- Beam between the two front legs of a 12.5 kg quadcopter. A floodlight, a camera and a spray unit hang on it.
- Datum: mid-span, x sideways.
- Each end enters a round socket of 20.2 mm bore, with its mouth at x = ±191.5 and its floor at ±212.5. A 3.4 mm hole crosses each socket fore and aft through its axis at x = ±206.5, for a 3 mm spring pin.
- Clamps of 20 mm bore, 12 mm wide, grip it at x = -184, -148, -20, 155 and 173.
- Load: 1.5 kg of equipment at three times its weight in a hard landing, 44 N. Its centre lies up to 90 mm off the axis, so the twist reaches 4 N m.
- Outdoors in rain and snow.
- 40 a year.

Clamps and sockets both ask for a 20 mm round, so the choice left is wall and material. I take phenolic laminate tube, 20 by 17 mm, sawn from stock: it doesn't rust and needs no tooling.

With all 44 N at mid-span between the socket mouths, the moment is 44 × 383 / 4 = 4.2 N m. Over 375 mm³ that is 11 MPa, well under the laminate's 50 or so.

The length is 425 mm, from socket floor to socket floor, so the rail also sets the distance between the legs.

Friction alone shouldn't hold the twist, or the light would slowly droop. A 3 mm hole therefore goes through both walls 6 mm from each end, both in the same direction. If the pins share 4 N m, each wall takes about 110 N on 3 × 1.5 mm, or 24 MPa.

The model, in CadQuery:

```python
"""Payload rail, drawn upright: z runs along the tube from one end, not from mid-span, and y is fore and aft."""

import math
import cadquery as cq


def polar(radius, angle):
    return (radius * math.cos(math.radians(angle)), radius * math.sin(math.radians(angle)))


TUBE_D = 20
TUBE_WALL = 1.5
BAND_D = 28
SKID_X = 312
SKID_Z = BAND_D / 2
LEAN = 15
RAIL_Z = 333
LEG_COS, LEG_SIN = polar(1, LEAN)
RAIL_UP = (RAIL_Z - SKID_Z) / LEG_COS  # along a leg, from the skid
TEE_STOP = 14
RAIL_L = 2 * (SKID_X - RAIL_UP * LEG_SIN - TEE_STOP)
RAIL_PIN, RAIL_PIN_IN = 3, 6  # keeps the rail from turning
RAIL_HOLES = [(0, z) for z in (RAIL_PIN_IN, RAIL_L - RAIL_PIN_IN)]


def ring(outside, inside, length):
    return cq.Workplane("XY").circle(outside / 2).circle(inside / 2).extrude(length)


def gear_tube(length):
    return ring(TUBE_D, TUBE_D - 2 * TUBE_WALL, length)


pins = cq.Workplane("XZ").pushPoints(RAIL_HOLES).circle(RAIL_PIN / 2).extrude(TUBE_D, both=True)
rail = gear_tube(RAIL_L).cut(pins)

result = rail
```
